A control cabinet of about 40 kg stands on a small welded frame at the end of a cart. Its back is held by tall posts. Two short supports carry its front corners, and they are what is wanted here.

- Each stands on a 10 mm shelf plate and reaches up to a rail of 50 x 50 x 5 angle.
- The rail's flat flange has its underside 120 above the shelf. Its other flange hangs down 50 on the outer side.
- The support must stay inside that hanging flange, within 50 of the corner both ways, as cables pass beside it.
- Load: about 0.1 kN at rest; allow 1 kN more for someone leaning on the cabinet.
- The cart jolts over rail joints. 120 a year.

Strength asks for almost nothing here: 1.1 kN on the 475 mm² of a 50 x 50 x 5 angle is 2.3 MPa. What matters is a joint that does not work loose when the cart jolts.

An angle suits the rail it meets. One flange lies against the rail's hanging flange and laps it by 38 mm, below the rail's root radius. The weld runs along the rail's lower edge, 50 mm, and up the leg's free edge, 38 mm, so the leg cannot rock either way. With a throat of 3 mm that is 264 mm², and 1.1 kN on it is 4.2 MPa. A round or square post would touch along a line or fill the space that the cables need.

It is S235, sawn square to 113 mm from stock, with no holes. Rolled angle of this size has a root radius of 7 mm, which the model's section leaves out, and the square top edge of a full 120 mm leg would foul it. So the leg stops 7 mm below the rail's flat flange. Both flanges point inward from the corner, so the two corners take the same sawn piece, turned; a full-length leg with that edge bevelled would need a left and a right. The rail does not rest on the leg, so it is clamped with its flat flange 120 mm above the shelf while the joint is tacked. At the foot the L shape stands by itself while it is tacked to the shelf.

The model, in FreeCAD:

```python
"""Stand leg."""

import FreeCAD as App
import Part
from FreeCAD import Vector

DECK_Z = 500
CAB_Z = 625
ANGLE_B = 50
ANGLE_T = 5
ANGLE_ROOT_R = 7  # of the rolled bar; the section leaves it out


def angle_bar():
    points = [(0, 0), (ANGLE_B, 0), (ANGLE_B, ANGLE_T), (ANGLE_T, ANGLE_T), (ANGLE_T, ANGLE_B), (0, ANGLE_B), (0, 0)]
    return Part.Face(Part.makePolygon([Vector(x, y, 0) for x, y in points]))


LEG_L = CAB_Z - ANGLE_T - ANGLE_ROOT_R - DECK_Z  # its square top stays below the rail's root radius

bar = angle_bar().extrude(Vector(0, 0, LEG_L))

result = bar
Part.show(result)
```
